This part is the point where a spring-thrown fork strikes the arm of a switch rotor, once for each opening and closing.
- It stands square on the outer face of a 3 mm steel arm, in a 6.1 mm hole, and must stay tight under the blows. Both faces of the arm can be reached before assembly.
- The fork's jaws are spaced for an 8 mm round. They touch it between 9 and 12 mm from the arm's face and slide along it.
- The case wall is 17 mm from the arm's face.
- If the switch contacts weld, a hand puts 160 N on the 125 mm handle while the spring adds 9 N m. At the fork's 53 mm this makes 550 N across the part.
- The room is dry and the contact surface is greased.
- 2,000 a year.

The load is 550 N on a cantilever, up to 12 mm from the arm. I turn the pin from S235, which is soft enough to rivet over in the arm.

A flange 12 mm across and 2 mm thick sits on the arm's face. It shortens the free length to 10 mm, where the 8 mm round sees 550 x 10 / 50 = 110 MPa. A 6 mm round would see 260 MPa and yield.

The flange also spares the shank. The pin tries to tip over the flange's edge, 6 mm from its centre, so the 6 mm shank is mainly pulled: 550 x 12 / 6 = 1,100 N, or 39 MPa. Its end is riveted to a 9 mm head behind the arm.

The pin ends 14 mm from the arm. That is 2 mm past the fork's last point of contact and 3 mm short of the case wall.

The model, in build123d:

```python
"""Rotor pin."""

from build123d import *

LEVER_T = 3
PIVOT_D = 8
SHANK_D = 6
SET_T = 1.2


def outline(points, r=0, mode=Mode.ADD):
    with BuildSketch() as shape:
        Polygon(*points, align=None)
        if r:
            fillet(shape.vertices(), r)
    add(shape.sketch, mode=mode)


def turned(steps, start=0):
    """A stepped round along z from (diameter, end) pairs."""
    points = [(0, start)]
    for d, end in steps:
        points += [(d / 2, points[-1][1]), (d / 2, end)]
    with BuildPart() as round_:
        with BuildSketch(Plane.XZ):
            outline(points + [(0, points[-1][1])])
        revolve(axis=Axis.Z)
    add(round_.part)


grip = LEVER_T
steps = [(12, 2), (PIVOT_D, 14)]

with BuildPart() as p:
    turned([(1.5 * SHANK_D, -grip), (SHANK_D, 0)] + steps, -grip - SET_T)

result = p.part
```
